Inside a pleated hydraulic filter pack of 52.4 mm bore, something has to carry the paper against 10 bar from outside while 90 l/min of clean oil passes through it. It also takes about 2,100 N end to end. Measured from its lower end, it stands on a plastic flange round a collar 49.6 mm in diameter and 10 mm high. Its top meets a steel flange at 190 mm, round a cup 48.2 mm in diameter that hangs down to 181.9 mm. Epoxy surrounds the lowest 5 mm and the top 4 mm. The part lies in filtered oil at up to 95 °C, so it must shed no dirt. Plan for 30,000 a year.

Pressure from outside calls for a round tube, and the flow calls for holes. The tube is 0.8 mm galvanised steel, perforated, rolled and butt-welded, 52 mm outside and 190 mm long. It is brushed and washed, because any burr left on it would end up in clean oil.

Hoop stress at 10 bar is 1 × 26 / 0.8 = 32.5 MPa. Taken by the 3 mm webs alone, at 7 mm pitch, it is 76 MPa, which the sheet carries easily. Buckling is estimated at about 20 bar and needs a collapse test.

There are 28 rows of 22 holes, 4 mm each: 7,700 mm² in all, so the oil moves at only 0.2 m/s. Along one row, 73 mm of wall remains, and 2,100 N gives 36 MPa. The holes start 11.2 mm up, above the collar and the epoxy, and stop 3 mm short of the cup.

CAD program (FreeCAD, mm):

```python
"""Core tube."""

import FreeCAD as App
import Part
from FreeCAD import Vector
from math import cos, degrees, pi, radians

LENGTH = 204.5  # over the steel end caps of the filter element; the tube's own length is CORE_L
STEP_H = 10
CAP_T = 0.8
CORE_D, CORE_T = 52, 0.8
CORE_HOLES = dict(d=4, pitch=7, per_row=22, rows=28, first=13.2)
OUTLET_T = 0.6
HOLDER_T = 0.6
WALL = 2.5
FLANGE_Z = STEP_H + CAP_T
CORE_Z = FLANGE_Z + WALL
HOLDER_Z = LENGTH - OUTLET_T
CORE_L = HOLDER_Z - HOLDER_T - CORE_Z


def ring(d, t, height):
    return Part.makeCylinder(d / 2, height).cut(Part.makeCylinder(d / 2 - t, height))


def perforation(girth, pitch, per_row, **_):
    """From the seam, which keeps a plain margin, to the first hole; and from one staggered row to the next."""
    return (girth - (per_row - 0.5) * pitch) / 2, pitch * cos(radians(30))


d = CORE_D
length = CORE_L
t = CORE_T
holes = CORE_HOLES

r = (d - t) / 2
margin, row = perforation(2 * pi * r, **holes)
start, end = holes["first"] - row / 2, holes["first"] + (holes["rows"] - 0.5) * row

punch = Part.makeCylinder(holes["d"] / 2, 3 * t, Vector(r - 1.5 * t, 0, row / 2), Vector(1, 0, 0))
punches = [
    punch.rotated(Vector(0, 0, 0), Vector(0, 0, 1), -degrees((margin + k * holes["pitch"] / 2) / r))
    .translated(Vector(0, 0, (k % 2) * row))
    for k in range(2 * holes["per_row"])
]
band = ring(d, t, 2 * row).cut(Part.makeCompound(punches))

tube = ring(d, t, start)
for k in range(0, holes["rows"], 2):
    tube = tube.fuse(band.translated(Vector(0, 0, start + k * row)))
tube = tube.fuse(ring(d, t, length - end).translated(Vector(0, 0, end)))

result = tube
Part.show(result)
```
